After each draw an autosampler rinses the outside of its needle, 1.6 mm thick, by dipping it into a small well, which a 250 µL syringe stroke through the needle has refilled with water, methanol or acetonitrile. The well stands in a 6 mm blind hole, 5 mm deep, in the floor of an acetal basin that drains its overflow; measured from that floor, the needle's point goes down to 1.5 mm below it, the sample may have wetted the needle for 20.5 mm above its point, and a bar passes 31 mm above the floor. The basin's wall is 4.5 mm from the well's axis, and production is 800 a year.

The well has to cover all of the needle that the sample wetted, and be small enough for one stroke to renew its contents. A bore of 3.3 mm and 25.5 mm depth holds 8.55 x 25.5 = 218 µL, less than the 250 µL of a stroke. Round the needle it leaves 0.85 mm for liquid to move.

The whole well is 27 mm long. Its floor is 1.5 mm thick, so the point stops 2 mm above it. The rim stands 22 mm above the basin's floor: the needle dips in by 23.5 mm, 3 mm more than was wetted, and the bar passes 9 mm above.

It is turned from PEEK, which stands all three liquids and can't blunt the steel needle. The outside is 6.08 mm, a press fit in the 6 mm hole, and narrows to 5.4 mm over the first millimetre so that it starts straight. Surplus liquid runs over the plain rim and down into the basin.

The part in CadQuery (millimetres):

```python
"""Wash well; z = 0 is its underside, 5 mm below the basin's floor."""

import cadquery as cq

WASH_BORE = 3.3
WASH_FLOOR = 1.5
WASH_WELL = [(2.7, 0), (3.04, 1), (3.04, 27)]

height = WASH_WELL[-1][1]

well = (
    cq.Workplane("XZ")
    .polyline([(0, 0)] + WASH_WELL + [(0, height)])
    .close()
    .revolve(360, (0, 0), (0, 1))
    .faces(">Z")
    .workplane(origin=(0, 0, height))
    .hole(WASH_BORE, height - WASH_FLOOR)
)

result = well
```
